A battery drawer slides into a boat's tubular float from the bow. It needs an end plate front and back, ideally one design for both, which makes 120 a year.

Coordinates are from the float's axis, y up. The plate passes a 122 mm bore, then a wider tube of 127 mm. At the back it enters a 122 mm pocket with a 36 mm wide boss that hangs from the crown down to y = 41 and meets the pocket's wall in 7.5 mm radii; the plate must centre the drawer there and stop it turning. Leads up to 4.5 mm thick pass under that boss.

The battery cradle and electrical parts fix with M4 screws at (±31, 12) and (±31, −22). At the front, three M4 cap screws with 7 mm heads hold the plate to spacers on a 54 mm radius, at 30°, 150° and 270°.

The drawer weighs about 3.5 kg and may stop at 1 g. Live terminals are close by.

I choose 8 mm ABS sheet, routed and drilled. It insulates near the terminals and slides in an aluminium bore without scratching it. The load is only about 35 N.

The diameter is 121.4 mm, which leaves 0.3 mm a side. Both faces have 3 mm chamfers, so the plate finds the pocket and rides past edges in either direction. In the 127 mm tube it lies 2.8 mm low, and its chamfered edge still enters the pocket with 0.5 mm to spare. A 2 mm land remains to centre it. The chamfer stops at 57.7 mm radius, just outside the cap screws' heads, which reach 57.5 mm.

A notch 38 mm wide is open to the crown. It straddles the boss with 1 mm a side and so keys the drawer. Its outer corners are rounded at 8 mm to clear the pocket's radii. Its floor is at y = 27, which leaves 14 mm under the boss for the leads. All seven holes are 4.5 mm. Every plate has all of them, so one piece serves both ends.

The model, in CadQuery:

```python
"""Bulkhead."""

import math
import cadquery as cq

COLLAR_R = 61
NOSE_BOSSES = {"spacer": (54, 6), "screw": (55.5, 7.5), "vent": (49, 9.5)}  # how far from the axis, and radius
HULL_FRAME_BOSS = (36, 41)
HULL_FRAME_CORNER = 7.5
BULKHEAD_D, BULKHEAD_T, BULKHEAD_LEAD, BULKHEAD_SCREW_R = 2 * COLLAR_R - 0.6, 8, 3, NOSE_BOSSES["spacer"][0]  # the pocket centres and keys the back plate
BULKHEAD_NOTCH = (HULL_FRAME_BOSS[0] + 2, 27)  # so wide from so high: it passes the leads, and keys the drawer on the pocket's boss
FUSE_UP, CONTACTOR_UP, EAR_X = 12, -22, 31
CLEAR = {2: 2.4, 3: 3.4, 4: 4.5, 5: 5.5, 6: 6.5, 8: 8.5}


def circle_of(radius, count, start=45):
    return [(radius * math.cos(a), radius * math.sin(a)) for a in (math.radians(start + k * 360 / count) for k in range(count))]


BULKHEAD_SCREWS = circle_of(BULKHEAD_SCREW_R, 3, 30)
CRADLE_SCREWS = [(side * EAR_X, y) for y in (FUSE_UP, CONTACTOR_UP) for side in (-1, 1)]

notch = (
    cq.Workplane("XY")
    .center(0, BULKHEAD_NOTCH[1] + BULKHEAD_D / 2)
    .rect(BULKHEAD_NOTCH[0], BULKHEAD_D)
    .extrude(BULKHEAD_T)
    .edges("|Z")
    .fillet(8)
)

bulkhead = (
    cq.Workplane("XY")
    .circle(BULKHEAD_D / 2)
    .extrude(BULKHEAD_T)
    .cut(notch)
    .edges("|Z")
    .edges(">Y")
    .fillet(HULL_FRAME_CORNER + 0.5)
    .faces("|Z")
    .edges()
    .chamfer(BULKHEAD_LEAD)
    .faces(">Z")
    .workplane(origin=(0, 0, 0))
    .pushPoints(BULKHEAD_SCREWS + CRADLE_SCREWS)
    .hole(CLEAR[4])
)

result = bulkhead
```
